- Fixes the arm of a sprayer rest to a vertical riser. The fitter slides it on from the top and locks it at the height wanted.
- Riser: chromed brass tube, 18 mm outside.
- Arm: an 8 mm stainless rod with a knurled end, level and pointing straight at the riser's axis. Its inner end comes 11 mm from that axis.
- Load: a 7 N sprayer parked 131 mm from the axis, so about 0.9 N m, many times a day.
- Wet kitchen, with hot splashes and detergent; it is in full view.
- 3,000 a year.

A collar with one nose does the job, injection moulded in PA6-GF30. It is 39 mm across and 15 high, and is cored from below to leave even walls and a sleeve round the riser.

The nose reaches 27 mm from the axis, which gives the rod 16 mm of hole. The hole is 7.95 mm, so the knurled end is pressed in and needs no screw. At its mouth there is still 2.5 mm of nylon round the rod.

To lock it, an M5 grub screw at a right angle to the rod bears on the riser. Its thread is in a square steel nut, not in the nylon. The nut drops into a slot that opens downwards, out of sight, and bears outwards on about 4.5 mm of solid plastic. The slot lies along the mould's pull; the two cross holes need slides.

CAD program (FreeCAD, mm):

```python
"""Holder clamp."""

import FreeCAD as App
import Part
from FreeCAD import Vector
import math

M5_D = 5
RISER_D = 18
CLAMP_D = 39
CLAMP_H = 15
HOLDER_NOSE = 27
GRUB_NUT_AF = 8
GRUB_NUT_T = 2.7
CLAMP_NUT = 15
ROD_IN = 16
KNURL_HOLE = 7.95

ORIGIN = Vector(0, 0, 0)
X = Vector(1, 0, 0)
Y = Vector(0, 1, 0)
Z = Vector(0, 0, 1)


def outline(*corners):
    """A face through corners (x, z) or (x, z, radius)."""
    points = [Vector(c[0], 0, c[1]) for c in corners]
    bends = []
    for i, corner in enumerate(corners):
        point = points[i]
        if len(corner) == 2:
            bends.append([point])
            continue
        radius = corner[2]
        back = (points[i - 1] - point).normalize()
        ahead = (points[(i + 1) % len(points)] - point).normalize()
        half = back.getAngle(ahead) / 2
        reach = radius / math.tan(half)
        middle = (back + ahead).normalize() * (radius / math.sin(half) - radius)
        bends.append([point + back * reach, point + middle, point + ahead * reach])

    edges = []
    for i, bend in enumerate(bends):
        edges.append(Part.LineSegment(bends[i - 1][-1], bend[0]).toShape())
        if len(bend) == 3:
            edges.append(Part.Arc(*bend).toShape())
    return Part.Face(Part.Wire(edges))


def turned(*corners):
    """A round body through corners (diameter, z) or (diameter, z, radius)."""
    profile = outline(*[(d / 2, *rest) for d, *rest in corners])
    return profile.revolve(ORIGIN, Z, 360)


def grub_hole():
    """From a piece's axis to the near side: room for a grub screw."""
    return Part.makeCone((M5_D + 0.2) / 2, (M5_D + 1.4) / 2, 60, ORIGIN, Vector(0, -1, 0))


def nut_slot(wall, room=GRUB_NUT_T + 0.3):
    """From below: a slot for that screw's square nut, which bears outward on solid plastic"""
    width, depth = GRUB_NUT_AF + 0.2, 2 * GRUB_NUT_AF
    flare = 2 * depth * math.tan(math.radians(0.6))
    y, top = room / 2 - wall, GRUB_NUT_AF / 2 + 0.2
    sections = []
    for a, b, z in ((width, room, top), (width + flare, room + flare, top - depth)):
        sections.append(Part.makePolygon([
            Vector(-a / 2, y - b / 2, z),
            Vector(a / 2, y - b / 2, z),
            Vector(a / 2, y + b / 2, z),
            Vector(-a / 2, y + b / 2, z),
            Vector(-a / 2, y - b / 2, z),
        ]))
    return Part.makeLoft(sections, True, True)


def rod_hole(mouth):
    """The seat for a knurled end of the holder rod."""
    return Part.makeCylinder(KNURL_HOLE / 2, 50, Vector(mouth - ROD_IN, 0, 0), X)


def cored(outer, inner, depth, *bosses):
    """A drafted ring pocket above z = 0 that leaves a radial boss standing at each (width, angle, from height)"""
    pocket = turned((inner, 0), (outer, 0), (outer - 0.04 * depth, depth, 0.8), (inner + 0.04 * depth, depth, 0.8))
    for width, angle, z in bosses:
        section = Part.makePolygon([
            Vector(0, -width / 2, z),
            Vector(0, width / 2, z),
            Vector(0, width / 2 + 0.3, depth),
            Vector(0, -width / 2 - 0.3, depth),
            Vector(0, -width / 2, z),
        ])
        boss = Part.Face(section).extrude(X * outer).rotated(ORIGIN, Z, angle)
        pocket = pocket.cut(boss)
    return pocket


h = CLAMP_H / 2
collar = turned(
    (RISER_D + 0.35, -h),
    (CLAMP_D - 0.5, -h, 1.5),
    (CLAMP_D, 0),
    (CLAMP_D - 0.5, h, 3),
    (RISER_D + 0.35, h),
    (RISER_D + 0.2, 0),
)
nose = turned((14.6, 15), (14.6, 22, 20), (13, HOLDER_NOSE), (0, HOLDER_NOSE), (0, 15)).rotated(ORIGIN, Y, 90)
pocket = cored(CLAMP_D - 5.6, RISER_D + 5, CLAMP_H - 2.5, (14, 0, 0), (13, -90, 1.5)).translated(Vector(0, 0, -h))

result = (
    collar.fuse(nose)
    .cut(pocket)
    .cut(rod_hole(HOLDER_NOSE))
    .cut(grub_hole())
    .cut(nut_slot(CLAMP_NUT))
    .removeSplitter()
)
Part.show(result)
```
